Grass and mud thrown up by a mower's left drive wheel have to be caught by a guard that also finishes the machine's outline above the wheel. With x rearward, y right and z up from the ground under the axle, the tyre is 222 mm in diameter about z 111 and spans y −210 to −274; the guard stands on a flat arm of the floating shell at z 217, on three 4.2 mm screws at y −174 and x −74, −60 and −46, and moves with that shell by 15 mm rearward and 6 mm forward. Someone may press on its outer edge with 50 N. It stays outdoors in all weathers, and 4,000 are needed a year.

All the screws lie inboard of the tyre, so the guard is a cantilever: a foot, an upright wall and a curved roof that reaches out to about y −276. The roof is 5 mm thick with a short lip round its edge, and rises from about z 240 at the front to 273 over the axle. The tyre's top is at 222, so the shell's travel brings nothing near it.

Pressed with 50 N at the outer edge, the wall carries about 4.2 N m. Where it stands free above its ribs it is about 60 mm wide and 5 mm thick: 4,200 / (60 × 25 / 6) = 17 MPa, which ASA bears. Below that, two gussets tie the wall to the foot between the screws.

The tyre sets the roof's width: it runs out to y −274, and under a roof that ended at y −249 its outer 25 mm would turn uncovered and throw its mud past the guard. The wider roof is a longer lever, which is why the wall is 5 mm thick: at 4 mm it would see 4,200 / (60 × 16 / 6) = 26 MPa. The roof has the same thickness, as it brings nearly the same moment to the wall.

ASA also keeps its colour in the sun without paint. The sides lean by 2°, so the piece leaves its mould without slides.

The part in build123d (millimetres):

```python
"""Fender left."""

import math
from functools import cache
from build123d import *

WALL = 3
CLEAR = 4.6
ARM_TOP = 217
FENDER_ARCH = [(-107, 240), (-60, 266), (4, 273)]
FENDER_WALL = 5
FENDER_SCREWS = [(x, 174) for x in (-74, -60, -46)]


def rect(x, y, length, width, r=0):
    return [(x + a * length / 2, y + b * width / 2, r) for a, b in ((-1, -1), (1, -1), (1, 1), (-1, 1))]


def lean(height, degrees=1):
    return abs(height) * math.tan(math.radians(degrees))


def sketch(points, inset=0, z=0, least=0.5):
    """A face through corners (x, y) or (x, y, radius), drawn in by inset."""
    spots = [Vector(p[0], p[1], z) for p in points]
    hand = math.copysign(1, sum(a.cross(b).Z for a, b in zip(spots, spots[1:] + spots[:1])))
    corners = []
    for k, spot in enumerate(spots):
        u, v = (spot - spots[k - 1]).normalized(), (spots[(k + 1) % len(spots)] - spot).normalized()
        turn = math.atan2(u.cross(v).Z, u.dot(v))
        tip = spot + Vector(0, 0, hand).cross(u + v) * (inset / (1 + u.dot(v)))
        r = points[k][2] if len(points[k]) > 2 else 0
        if r:
            r = max(r - inset * hand * math.copysign(1, turn), least)
            run = r * math.tan(abs(turn) / 2)
            corners.append((tip - u * run, tip + (v - u).normalized() * r * (1 / math.cos(turn / 2) - 1), tip + v * run))
        else:
            corners.append((tip,))
    edges = []
    for corner, following in zip(corners, corners[1:] + corners[:1]):
        if len(corner) == 3:
            edges.append(Edge.make_three_point_arc(*corner))
        edges.append(Edge.make_line(corner[-1], following[0]))
    return Face(Wire(edges))


def tiers(points, *rows, least=0.5):
    """A plan lofted through rows of (z, inset)."""
    return Solid.make_loft([sketch(points, inset, z, least).outer_wire() for z, inset in rows], ruled=True)


def drafted(points, root, tip, draft=1, inset=0):
    """A plan that narrows from z = root to z = tip."""
    return tiers(points, (root, inset), (tip, inset + lean(tip - root, draft)))


def peg(at, root, tip, d, draft=1):
    """A round boss or core pin, d across at its tip."""
    base = Plane((at[0], at[1], tip), z_dir=(0, 0, root - tip), x_dir=(1, 0, 0))
    if not draft:
        return Solid.make_cylinder(d / 2, abs(root - tip), base)
    return Solid.make_cone(d / 2, d / 2 + lean(root - tip, draft), abs(root - tip), base)


def pegs(places, root, tip, d, draft=1):
    return [peg(at, root, tip, d, draft) for at in places]


def rod(start, end, d):
    way = Vector(end) - Vector(start)
    return Solid.make_cylinder(d / 2, way.length, Plane(start, z_dir=way))


def gusset(a, b, root, tip, t=2.4):
    """A rib that is full height at a and runs out at b."""
    way = Vector(b[0] - a[0], b[1] - a[1])
    base = Plane((a[0], a[1], 0), x_dir=way, z_dir=(0, 0, 1))
    ends = [rect(run / 2, 0, run, wide) for run, wide in ((way.length, t + 2 * lean(root - tip, 0.6)), (way.length / 8, t))]
    return base * Solid.make_loft([sketch(ends[0], z=root).outer_wire(), sketch([(x + lean(root - tip), y) for x, y, _ in ends[1]], z=tip).outer_wire()], ruled=True)


def side_slab(points, inset=0, half=400):
    """A side view (x, z) run across the mower."""
    return Solid.extrude(Plane.XZ.offset(half) * sketch(points, inset), (0, 2 * half, 0))


def end_slab(points, inset=0, start=-700, end=300):
    """An end view (y, z) run along the mower."""
    return Solid.extrude(Plane.YZ.offset(start) * sketch(points, inset), (end - start, 0, 0))


def cut(*tools):
    add(list(tools), mode=Mode.SUBTRACT)


def keep(tool):
    add(tool, mode=Mode.INTERSECT)


def fender_arch(drop):
    """All that lies under the fender's top, or so much further down."""
    arch = Edge.make_three_point_arc(*[(x, 0, z) for x, z in FENDER_ARCH])
    return rod(arch.arc_center + Vector(0, 100, 0), arch.arc_center + Vector(0, 300, 0), 2 * (arch.radius - drop))


@cache
def make_fender_right():
    wing = [(-108, 170), (4, 170), (4, 277, 12), (-108, 277, 12)]  # covers the tyre, which runs out to y = 274
    outboard = [(184, ARM_TOP), (300, ARM_TOP), (300, 290), (197, 290)]
    leg = [(-86, ARM_TOP - 2), (-38, ARM_TOP - 2), (-34, 280), (-125, 280)]
    with BuildPart() as piece:
        add(drafted(wing, ARM_TOP - 1, 285, 2) & fender_arch(0))
        keep(end_slab(outboard))
        cut(drafted(wing, ARM_TOP - 2, 290, 2, WALL) & fender_arch(FENDER_WALL) & end_slab([(y + FENDER_WALL, z - 1) for y, z in outboard]))
        cut(fender_arch(FENDER_WALL + 3) - (side_slab(leg) & end_slab([(150, 200), (215, 200), (215, 290), (150, 290)])))
        add(drafted([(-81, 166, 6), (-39, 166, 6), (-39, 186), (-81, 186)], ARM_TOP, ARM_TOP + 4, 2))  # foot
        add([gusset((x, 192), (x, 167), ARM_TOP + 3, 248) - end_slab([(y + 1, z) for y, z in outboard]) for x in (-67, -53)])
        cut(*pegs(FENDER_SCREWS, ARM_TOP + 5, ARM_TOP - 1, CLEAR))
    return piece.part


with BuildPart() as piece:
    add(mirror(make_fender_right(), Plane.XZ, mode=Mode.PRIVATE))

result = piece.part
```
